In a wax mill, the honeycomb on the two faces of the sheet must line up. This part joins the upper shaft to a gear that is free on it, and lets the user shift one against the other. Datum: the block's inner face, on the shaft's axis.
- Shaft 24.94 mm, with a key 8 mm wide and 18 mm long, 3 mm proud, centred at 10.5 mm.
- The gear's lug, a 12.04 mm pin at 25 mm radius, reaches 17.8 mm outward from the datum. In mid-setting it stands 149.3° from the key, anticlockwise as seen from the shaft's outer end.
- Adjustment: at least 3.3° each way, then locked without play in both directions.
- The part must also stay put along the shaft.
- Torque in a jam: 72 N m.
- With its screws, it must swing within a 60 mm radius, as another shaft's end is close by.
- 1,000 a year; adjusted with ordinary spanners.

The lug stands in a fork between two opposed M8 screws: slacken one, tighten the other, and the gear turns on the shaft. The fork is 17 mm wide, which gives the lug 2.48 mm each way, or 5.7° at 25 mm radius. With both screws tight there is no play.

The jam puts 72 / 0.025 = 2.9 kN on one screw, about 79 MPa in M8. The screws lie 13 mm from the inner face, well within the lug's reach, and have 18.5 mm of thread on each side.

The block is C45 steel, milled, bored, broached and blackened, 21 mm thick and 54 mm wide. The fork's round bottom suits a milling cutter and leaves 4 mm to the bore. The keyway is cut 149.3° from the fork. A third M8 hole comes in over it, so that a screw can press on the key and hold the block along the shaft.

The part in CadQuery (millimetres):

```python
"""Setting block."""

import cadquery as cq

ROLLER_L = 310
CELLS = 55
INDEX = 360 / CELLS
SEAT_D = 25
SMALL_KEY, LARGE_KEY, KEY_ROOM = (8, 7, 4), (10, 8, 5), 0.3  # DIN 6885, for shafts to 30 and to 38: width, height and depth of the seat
TIMING_TEETH = 34
SETTER_D, SETTER_T, SETTER_TAIL, SETTER_R, SCREW_LEVEL = 54, 21, 35, 3, 13
KEY_ANGLE = -105  # the upper shaft's keys, from the top
LOWER_ANGLE = 22 * INDEX - KEY_ANGLE  # the lower shaft's: the dies are in register when the two add up to whole cells
SETTER_ANGLE = 180 - LOWER_ANGLE - 180 / TIMING_TEETH  # a tooth of the fixed gear stands in a gap of the adjustable one
SKEW = SETTER_ANGLE - KEY_ANGLE  # the fork, from opposite the key
LUG_R = 25
FORK_W = 17
CLAMP_WAY = cq.Plane(origin=(0, 0, SETTER_T / 2), xDir=(0, 0, -1), normal=(1, 0, 0))


def key_size(diameter):
    return SMALL_KEY if diameter <= 30 else LARGE_KEY


def keyway_top(bore):
    _, height, sunk = key_size(bore)
    return bore / 2 + height - sunk + KEY_ROOM


def keyed_bore(bore):
    keyway = cq.Workplane("XY").box(keyway_top(bore), key_size(bore)[0], ROLLER_L, centered=(False, True, True))
    return cq.Workplane("XY").circle(bore / 2).extrude(ROLLER_L / 2, both=True).union(keyway)


block = (
    cq.Workplane("XY")
    .moveTo(0, -SETTER_D / 2)
    .threePointArc((SETTER_D / 2, 0), (0, SETTER_D / 2))
    .lineTo(-SETTER_TAIL, SETTER_D / 2)
    .lineTo(-SETTER_TAIL, -SETTER_D / 2)
    .close()
    .extrude(SETTER_T)
    .edges("|Z and <X")
    .fillet(SETTER_R)
)

fork = (
    cq.Workplane("XY", origin=(-SETTER_TAIL, 0, 0))
    .slot2D(2 * (SETTER_TAIL - LUG_R) + FORK_W, FORK_W)
    .extrude(SETTER_T)
)
block = block.cut(fork)

# M8, timing screws
timing_screws = cq.Workplane("XZ", origin=(-LUG_R, 0, SCREW_LEVEL)).circle(4).extrude(SETTER_D, both=True)
block = block.cut(timing_screws)

block = block.cut(keyed_bore(SEAT_D).rotate((0, 0, 0), (0, 0, 1), SKEW))

# M8, clamp screw
clamp_screw = cq.Workplane(CLAMP_WAY).circle(4).extrude(SETTER_D)
block = block.cut(clamp_screw.rotate((0, 0, 0), (0, 0, 1), SKEW))

result = block
```
